Water from a garden hose must not get past the battery cover of a robotic mower, which its owner opens now and then with a screwdriver. The seal lies between the chassis's flat underside, with an opening of 75 by 141 mm and corners of about 5 mm radius, and a recess in the cover, 87.2 by 153.2 mm with 11.6 mm corners. The recess is 1.9 mm deep when the cover is screwed home. Only four screws hold the cover, so it must close under a light force; 20,000 seals a year.

Four screws on a plastic cover cannot press solid rubber evenly round nearly half a metre of edge. Closed-cell foam gives way easily and still shuts out water. A sheet 3 mm thick is squeezed to 1.9 mm, by 37 %, which leaves some reserve where the cover bows.

The ring is cut from sheet with a steel rule die, which costs little beside a rubber mould. It measures 86 × 152 mm outside, 0.6 mm inside the recess all round, so it drops in, and the recess's edge keeps it from moving outward. Laid in loose, the soft strip could still sag inward over the opening, or fall out when the owner turns the cover over to close the upturned mower. So the sheet has a self-adhesive back, which sticks the ring to the recess's floor. The adhesive is an acrylic made for low-energy plastics, because common ones hold poorly on the cover's polypropylene. The strip is 4 mm wide. Its inner edge is 78 × 144 mm and stays 1.5 mm clear of the chassis opening, so the whole width bears on the flat face. The corners have radii of 11 and 7 mm, which keeps the strip equally wide around them.

CAD program (CadQuery, mm):

```python
"""Battery seal."""

import cadquery as cq

BAY = (120, 194, 70)
BAY_SEAL = (3, 1.9)


def field(size, z0, z1, more=0.0, r=4):
    x0, x1, half = size
    return (
        cq.Workplane("XY", origin=((x0 + x1) / 2, 0, z0))
        .rect(x1 - x0 + 2 * more, 2 * (half + more))
        .extrude(z1 - z0)
        .edges("|Z")
        .fillet(r + more)
    )


# the face at z = 0 is self-adhesive and sticks to the cover
seal = field(BAY, 0, BAY_SEAL[0], 6, 5).cut(field(BAY, 0, BAY_SEAL[0], 2, 5))

result = seal
```
